A crank is built from two 5 mm steel plates, and this piece joins them to the drive shaft. Set z = 0 at its inner end.

The shaft's seat measures 24.035 to 24.048 mm and has an 8 mm key that stands 3 mm above it. A 31 mm spacer bears on the inner end, and a cap pulled by an M8 screw bears on the outer end at z 28.

The plates lie at z 0 to 5 and 23 to 28. Each has a 38 mm bore, six 5.5 mm holes for M5 on a 50 mm circle and one 4.05 mm dowel hole on the same circle, midway between two screws and on the side toward the crank pin. The plates' ends are 62 mm round.

It passes on 140 N m, reversing all day, and nothing may work loose. Please allow for 900 a year.

Reversing torque would hammer a sliding fit, so the bore is 24 H7, which the shaft fills with 0.014 to 0.048 mm of press. The loosest pair may not grip 140 N m alone; a keyway cut to P9 holds the key tight and takes the rest.

C45 is turned in two set-ups, the keyway is broached, and the screw and dowel holes are drilled with the keyway as reference, because it sets the crank's direction. The dowel's hole is then reamed to 4 H7, as a drilled one comes out too wide to hold an m6 dowel.

At each end a spigot of 37.96 mm, 5 mm long, centres a plate with 0.04 mm of play. It ends level with the plate, so spacer and cap bear on the hub. Between the spigots an 18 mm rim of 62 mm diameter backs the plates right out to their edge.

Six 5.5 mm holes let the M5 screws clamp both plates. A 4 mm dowel is pressed in opposite the keyway, where it weakens the wall least, and sets the plates' angle. The turned edges are broken by 0.5 mm, and the piece is blackened.

The model, in build123d:

```python
"""Crank hub."""

from build123d import *

CLEAR = {3: 3.4, 4: 4.5, 5: 5.5, 6: 6.6, 8: 9, 10: 10.2}
KEY_W = 8
KEY_RISE = 3.3
KEYWAY_W = KEY_W - 0.03  # the middle of P9: the keys are tapped in
HUB_BORE = 24
PLATE_T = 5
HUB_W = 18
HUB_LENGTH = HUB_W + 2 * PLATE_T
HUB_D = 62
HUB_CIRCLE = 50
SPIGOT_D, SPIGOT_PLAY = 38, 0.04
HUB_DOWEL = -HUB_CIRCLE / 2
DOWEL_D = 4
CHAMFER = 0.5


def outline(corners):
    """A face through corners (x, y) or (x, y, radius)."""
    with BuildSketch() as sketch:
        Polygon(*[p[:2] for p in corners], align=None)
        for x, y, radius in (p for p in corners if len(p) > 2):
            fillet(sketch.vertices().sort_by_distance((x, y, 0))[0], radius)
    return sketch.sketch


def half_section(points):
    """Half of a round piece's section through (radius, z), to be revolved about z."""
    return Plane.XZ * outline(points)


def hub_section():
    """One end of the hub: bore, the spigot for a crank plate, and the rim."""
    bore, spigot, rim, c = HUB_BORE / 2, (SPIGOT_D - SPIGOT_PLAY) / 2, HUB_D / 2, CHAMFER
    return [(bore, c), (bore + c, 0), (spigot - c, 0), (spigot, c), (spigot, PLATE_T), (rim - c, PLATE_T), (rim, PLATE_T + c)]


half = hub_section()
with BuildPart() as hub:
    revolve(half_section([*half, *[(r, HUB_LENGTH - z) for r, z in reversed(half)]]), Axis.Z)
    with BuildSketch():
        Rectangle(HUB_BORE / 2 + KEY_RISE, KEYWAY_W, align=(Align.MIN, Align.CENTER))
        with PolarLocations(HUB_CIRCLE / 2, 6, 30):
            Circle(CLEAR[5] / 2)
        with Locations((HUB_DOWEL, 0)):
            Circle(DOWEL_D / 2)
    extrude(amount=HUB_LENGTH, mode=Mode.SUBTRACT)

result = hub.part
```
